A thermoelectric chiller rejects its heat to room air of up to 35 °C through one sink under its modules. Datum: centre of the module face, x across the airflow, y along it.

- Six 40 x 40 mm modules sit at x = 0 and ±54, y = ±23 mm. Each delivers about 86 W. They need a face flat within 0.025 mm.
- Eight M4 screws at x = ±27 and ±81, y = ±23 clamp them with 1.3 kN each and reach 6 mm below the face.
- The sink hangs from a sheet deck by M4 screws at x = ±80, y = ±70.5, reaching 6.8 mm in.
- A thermostat with a 6 mm long M4 stud sits at x = -54, y = -68.
- The duct is 197.6 mm wide and 84.8 mm deep below the face. It runs from y = -106 to +124.
- Two 80 mm fans blow about 3 m³/min along y.
- We build 2,000 chillers a year, with one sink in each.

Six modules at 86 W make 516 W to pass into the air, in a duct under 85 mm deep. That calls for many thin, tall fins. I chose 61 fins, 0.8 mm thick and 72 mm high, at 3.2 mm pitch: 61 x 2 x 72 x 150 mm = 1.3 m² of surface. The gaps are 2.4 mm wide and 30 times as deep, too slender for an extrusion die. The fins are therefore skived from a block of 6063, which also leaves no joint between fin and base.

The sink is 192.8 mm wide. It leaves 2.4 mm at each duct wall, the same as a fin gap, so little air slips past. Under the fins 0.8 mm remains.

The base is 12 mm thick. It spreads heat from 9,600 mm² of modules over three times that area, and it holds thirteen M4 threads. These are drilled 10 mm deep and the drill's point goes 1 mm deeper, so 1 mm of metal stays between hole and fins. They are tapped 8.5 mm deep for the longest screw's 6.8 mm. The module face is milled flat after skiving.

The part in CadQuery (millimetres):

```python
"""Heat sink."""

import cadquery as cq

FINS, FIN_T, FIN_PITCH, FIN_H, SINK_BASE, SINK_L = 61, 0.8, 3.2, 72, 12, 150
SINK_W = (FINS - 1) * FIN_PITCH + FIN_T
M4_DRILL, M4_DRILL_DEEP, M4_TAP_DEEP = 3.3, 10, 8.5
MODULE_PITCH = 54
MODULE_ROWS = 46
CLAMPS = [(i * MODULE_PITCH / 2, j * MODULE_ROWS / 2) for j in (-1, 1) for i in (-3, -1, 1, 3)]
SINK_MOUNTS = [(x, y) for y in (-70.5, 70.5) for x in (-80, 80)]
SINK_STAT = (-MODULE_PITCH, -68)

sink = (
    cq.Workplane("XY")
    .rect(SINK_W, SINK_L)
    .extrude(-SINK_BASE)
    .faces("<Z")
    .workplane(origin=(0, 0, 0))
    .rarray(FIN_PITCH, 1, FINS, 1)
    .rect(FIN_T, SINK_L)
    .extrude(FIN_H)
    .faces(">Z")
    .workplane(origin=(0, 0, 0))
    .pushPoints([*CLAMPS, *SINK_MOUNTS, SINK_STAT])
    .cboreHole(M4_DRILL, 4, M4_TAP_DEEP, M4_DRILL_DEEP)
)

result = sink
```
